The cover closes the electronics bay of a small drone with four caged rotors. Millimetres from the craft's middle and the ground:
- Bay walls: arcs of radius 80.3 to 81.4 about (±96.5, ±96.5) and plates at x ±112.8, topped at z 77.5; end walls' inner faces at y ±102.4, topped at z 78.5.
- Rotor grilles beside it from z 79 up: radius 82 about the same centres, straight edges at x ±111.6.
- Posts with M2.5 threads: (±34.6, ±34.6), z 60.
- Payload on top: 100 g, four M3 screws, 30.5 square, centred.
- Panel board below, face z 73, M2.5 screws at (±15.3, -54): USB-C socket (6, -50), slide switch (0, -63.5), 3 mm lamps (±13, -63.5), buzzer (-6, -51.2). Silicone plugs and a membrane seal them. The USB plug's tether ends in a 2.4 mm stud, which is pulled through the cover at (6, -37).
- Fan, 30 square, upright at x -65.5, top z 65.6; only a 2 mm lead passes over it, at y 8.
- Satellite receiver underneath.
- Sun, showers. 1,000 yearly.

The cover lies in sun and rain and must let satellite signals through, so I mould it in ASA, with a 1.2 mm skin and ribs beneath.

Rain decides the edge. An eave sits on the bay walls at z 77.5, and a lip 1.2 mm deeper locates inside them, so water runs off outside. The upper edge keeps 0.3 mm from the grilles.

Four wells hang down to the posts at z 60 and sink the screw heads. Left open to the sky, each would hold rain 19.5 mm deep, which creeps past the dry screw into the bay. So I shut each well's 6.1 mm mouth with a silicone plug 6.5 mm across and 4 mm long, pressed in flush once the screw is tight. The 0.4 mm that it is squeezed by seals it and holds it in, and a pick draws it when the cover has to come off. The payload's bosses are blind, with 1.2 mm left under each hole, so they can't leak. Two more bosses carry the panel board from below.

The switch sits in a dish 1.8 mm deep, where it is less easily knocked, and the USB socket in a 2.5 mm well that its silicone plug fills. Three 1.5 mm holes let the buzzer out. Over the fan a baffle reaches down to 0.15 mm above the frame, with a notch for the lead, and shuts most of the air's way back.

CAD program (FreeCAD, mm):

```python
"""Top cover."""

import math
import FreeCAD as App
import Part
from FreeCAD import Vector

ROTOR = 96.5  # from the middle to each rotor axis, across and along
CAGE_R = 82
PITCH = 16.3  # from a rotor axis out to the bay's side plate
CAGE_Z0, CAGE_Z1 = 34, 78.5
PLATE_T = 1.8  # plates between the near and the far cage
DRAFT = 0.5  # on tall walls
STEEP = 1.0  # on low walls and bosses
WALL = 1.6
FLOOR_Z = CAGE_Z0 + WALL
HULL_R = 81.4  # the hull's side of the cage wall
HULL_END = 104
POST, POST_Z1 = 34.6, 60  # cover posts on the diagonals
STACK = 30.5
EAVE_Z, EAVE_R, LIP_Z = 77.5, 80.2, 76.3  # the cover's eave laps over the hull's walls, and sheds rain into the cages; its lip lies inside them
FAN_X = -65.5
FAN_W = 30
FAN_LEAD_Y = 8
BOSS_D = 6.4
INSERT_D, SCREW_HOLE, HEAD_HOLE, SCREW_FLOOR = 3.5, 3.1, 5.4, 2  # M2.5 heat-set inserts and button screws
WELL_D = 7.5
COVER_Z1 = 81.5
SKIN = 1.2  # of the top cover
PAYLOAD_BOSS_D, PAYLOAD_DEPTH = 7, 5.5  # four M3 inserts on the 30.5 mm square take the payload
DISH_W, DISH_L, DISH_DEPTH = 16, 10, 1.8  # sinks the drive switch below the grilles
PORT_W, PORT_L, PORT_DEPTH = 13.4, 7.4, 2.5  # well round the USB socket: it takes the cap, or a USB Type-C plug's body of 12.35 x 6.5
LAMP_HOLE, TETHER_HOLE, TETHER_L = 4.4, 2.2, 13
SOUND_HOLE = 1.5
BOOT_T = 0.5
GAP = 0.3  # between moulded pieces
PLAY = 0.15  # on each side of a board, plug or lip in its moulded seat
PANEL_L = 30
PANEL_Y = -54
PANEL_TOP = 73
PANEL_SCREWS = [(-15.3, 0), (15.3, 0)]
USB_AT, BUZZER_AT, SWITCH_AT, LAMPS = (6, 4), (-6, 2.8), (0, -9.5), [(-13, -9.5), (13, -9.5)]
USB_W = 8.9
USB_T = 3.2
KNOB_W = 2
SWITCH_TRAVEL = 2
VIDEO_AT = (82, 0)
ROTORS = {"near right": (1, -1), "far right": (1, 1), "far left": (-1, 1), "near left": (-1, -1)}
UP = Vector(0, 0, 1)


def lean(height, degrees=DRAFT):
    return abs(height) * math.tan(math.radians(degrees))


def station(k):
    """X at k pitches outboard of a rotor axis; the bay's side plate stands at k = 1."""
    return ROTOR + k * PITCH


def rect(at, width, length, z, radius=0):
    """The outline of a rectangle centred on at, at the level z."""
    x, y = width / 2 - radius, length / 2 - radius
    corners = [Vector(at[0] + a * x, at[1] + b * y, z) for a, b in [(1, 1), (-1, 1), (-1, -1), (1, -1)]]
    if not radius:
        return Part.makePolygon(corners + corners[:1])
    edges = []
    for k, corner in enumerate(corners):
        out = [Vector(radius, 0, 0), Vector(0, radius, 0), Vector(-radius, 0, 0), Vector(0, -radius, 0)][(k + 1) % 4]
        edges.append(Part.makeCircle(radius, corner, UP, 90 * k, 90 * k + 90))
        edges.append(Part.makeLine(corner + out, corners[(k + 1) % 4] + out))
    return Part.Wire(edges)


def slot(at, width, length, z):
    """The outline of a slot along x, centred on at."""
    x, y = at
    r = length / 2
    half = width / 2 - r
    return Part.Wire([
        Part.Arc(Vector(x + half, y - r, z), Vector(x + half + r, y, z), Vector(x + half, y + r, z)).toShape(),
        Part.makeLine(Vector(x + half, y + r, z), Vector(x - half, y + r, z)),
        Part.Arc(Vector(x - half, y + r, z), Vector(x - half - r, y, z), Vector(x - half, y - r, z)).toShape(),
        Part.makeLine(Vector(x - half, y - r, z), Vector(x + half, y - r, z)),
    ])


def block(x0, x1, y0, y1, z0, z1):
    return Part.makeBox(x1 - x0, y1 - y0, z1 - z0, Vector(x0, y0, z0))


def drafted(at, width, length, radius, z0, z1, widest, degrees=DRAFT):
    """A prism from z0 to z1 that has the plan's size at the level widest and tapers away from it."""
    sections = []
    for z in (z0, z1):
        d = lean(z - widest, degrees)
        sections.append(rect(at, width - 2 * d, length - 2 * d, z, radius - d if radius else 0))
    return Part.makeLoft(sections, True, True)


def spindle(r, z0, z1, at=(0, 0), way=-1, degrees=DRAFT):
    """A round body of radius r at z0; above it, it narrows (way -1) or widens (way 1)."""
    return Part.makeCone(r, r + way * lean(z1 - z0, degrees), z1 - z0, Vector(*at, z0))


def screw_wells(places, foot, top, skin):
    """Bosses that hang down to the body's inserts, and the stepped holes that sink the screw heads in them."""
    seat = foot + SCREW_FLOOR
    wells = [spindle(WELL_D / 2, foot, top - skin, at, way=1, degrees=STEEP) for at in places]
    holes = [Part.makeCylinder(SCREW_HOLE / 2, top - foot, Vector(*at, foot)) for at in places]
    holes += [spindle(HEAD_HOLE / 2, seat, top, at, way=1, degrees=STEEP) for at in places]
    return wells, holes


def star(r, x, y, z0, z1, degrees=0):
    """The hull's plan, from z0 to z1: what the four cages of radius r leave of a rectangle."""
    if degrees:
        body = drafted((0, 0), 2 * x, 2 * y, 0, z0, z1, z0, degrees)
    else:
        body = block(-x, x, -y, y, z0, z1)
    cages = []
    for a, b in ROTORS.values():
        at = Vector(a * ROTOR, b * ROTOR, z0)
        if degrees:
            cage = Part.makeCone(r, r + lean(z1 - z0, degrees), z1 - z0, at)
        else:
            cage = Part.makeCylinder(r, z1 - z0, at)
        cage.rotate(at, UP, math.degrees(math.atan2(b, a)))  # the seam faces outward, clear of the hull
        cages.append(cage)
    return body.cut(cages)


COVER_SCREWS = [(a * POST, b * POST) for a, b in ROTORS.values()]
STACK_HOLES = [(a * STACK / 2, b * STACK / 2) for a, b in ROTORS.values()]


def on_panel(*places):
    return [(x, PANEL_Y + y) for x, y in places]


def switch_dish(grow=0.0):
    at, = on_panel(SWITCH_AT)
    return drafted(at, DISH_W + 2 * grow, DISH_L + 2 * grow, 3 + grow, COVER_Z1 - DISH_DEPTH - grow, COVER_Z1, COVER_Z1, 15)


def port_well(grow=0.0):
    at, = on_panel(USB_AT)
    floor = COVER_Z1 - PORT_DEPTH - grow
    return drafted(at, PORT_W + 2 * grow, PORT_L + 2 * grow, 3 + grow, floor, COVER_Z1, floor, -STEEP)


def dome_plan(at, z, grow=0.0):
    """The room in which the switch's knob slides."""
    half, side = (KNOB_W + SWITCH_TRAVEL) / 2 + GAP + grow, KNOB_W / 2 + GAP + grow
    return rect(at, 2 * half, 2 * side, z, 0.5 + grow)


EAVE_X = station(1) + PLATE_T / 2 + GAP


def make_top_cover():
    """Silicone and a membrane seal its openings to the sky; each screw well's mouth takes a silicone plug, 6.5 across and 4 long."""
    under, arm, end = COVER_Z1 - SKIN, station(1) - 1.2 - GAP, HULL_END - WALL - GAP
    cover = star(CAGE_R + GAP, arm, HULL_END - 0.1, CAGE_Z1, COVER_Z1)
    if cover.ShapeType != "Solid":
        cover = cover.Solids[0]
    cover = cover.makeFillet(0.8, [e for e in cover.Edges if e.CenterOfMass.z > COVER_Z1 - 0.01])
    eave = star(EAVE_R, EAVE_X, end, EAVE_Z, CAGE_Z1)
    lip = star(HULL_R + GAP, arm + 0.7, end, LIP_Z, EAVE_Z)  # locating lip
    cover = cover.fuse([eave, lip]).removeSplitter()
    cover = cover.cut(star(CAGE_R + GAP + 1.2, arm - 1.2, end - 1.2, LIP_Z, under, DRAFT))
    # stiffening ribs
    ribs = [
        block(-VIDEO_AT[0], VIDEO_AT[0], -0.5, 0.5, under - 2.5, under),
        block(-0.5, 0.5, PANEL_Y + PANEL_L / 2 + 6, HULL_END - 3, under - 2.5, under),
    ]
    # a baffle shuts the arm over the fan and holds it down; the flow sensor's lead passes its notch
    fan_top = FLOOR_Z + FAN_W + PLAY
    baffle = drafted((FAN_X, 0), 1.3, FAN_W, 0, fan_top, under, under)
    baffle = baffle.cut(block(FAN_X - 1, FAN_X + 1, FAN_LEAD_Y - 3, FAN_LEAD_Y + 3, fan_top, fan_top + 3))
    # bosses for the payload's inserts and the panel board's
    bosses = [spindle(PAYLOAD_BOSS_D / 2, under - PAYLOAD_DEPTH, under, at, way=1, degrees=STEEP) for at in STACK_HOLES]
    bosses += [spindle(BOSS_D / 2, PANEL_TOP, under, at, way=1, degrees=STEEP) for at in on_panel(*PANEL_SCREWS)]
    cover = cover.fuse(ribs + [baffle] + bosses).removeSplitter()
    inserts = [Part.makeCylinder(4 / 2, PAYLOAD_DEPTH, Vector(*at, COVER_Z1 - PAYLOAD_DEPTH)) for at in STACK_HOLES]
    inserts += [spindle(INSERT_D / 2, PANEL_TOP, under, at) for at in on_panel(*PANEL_SCREWS)]
    cover = cover.cut(inserts)
    cover = cover.fuse([switch_dish(SKIN), port_well(SKIN)]).removeSplitter()
    cover = cover.cut([switch_dish(), port_well()])
    # openings for the panel board's parts and the cap's tether
    depth = PORT_DEPTH + SKIN
    bottom = COVER_Z1 - depth
    usb, switch, buzzer = on_panel(USB_AT, SWITCH_AT, BUZZER_AT)
    plans = [slot(usb, USB_W + 2 * GAP, USB_T + 2 * GAP, bottom), dome_plan(switch, bottom, BOOT_T + PLAY)]
    openings = [Part.Face(plan).extrude(Vector(0, 0, depth)) for plan in plans]
    openings.append(Part.makeCylinder(TETHER_HOLE / 2, depth, Vector(usb[0], usb[1] + TETHER_L, bottom)))
    openings += [Part.makeCylinder(LAMP_HOLE / 2, depth, Vector(*at, bottom)) for at in on_panel(*LAMPS)]
    for angle in (90, 210, 330):
        x = buzzer[0] + SOUND_HOLE * math.cos(math.radians(angle))
        y = buzzer[1] + SOUND_HOLE * math.sin(math.radians(angle))
        openings.append(Part.makeCylinder(SOUND_HOLE / 2, depth, Vector(x, y, bottom)))
    cover = cover.cut(openings)
    wells, holes = screw_wells(COVER_SCREWS, POST_Z1, COVER_Z1, SKIN)
    # webs from the wells to the lip
    width = BOSS_D + 0.4
    web = Part.makeBox(5, width, under - LIP_Z, Vector(POST * 2 ** 0.5, -width / 2, LIP_Z))
    webs = [web.rotated(Vector(0, 0, 0), UP, angle) for angle in (45, 135, 225, 315)]
    cover = cover.fuse(webs).removeSplitter()
    cover = cover.fuse(wells).removeSplitter()
    return cover.cut(holes).removeSplitter()


result = make_top_cover()
Part.show(result)
```
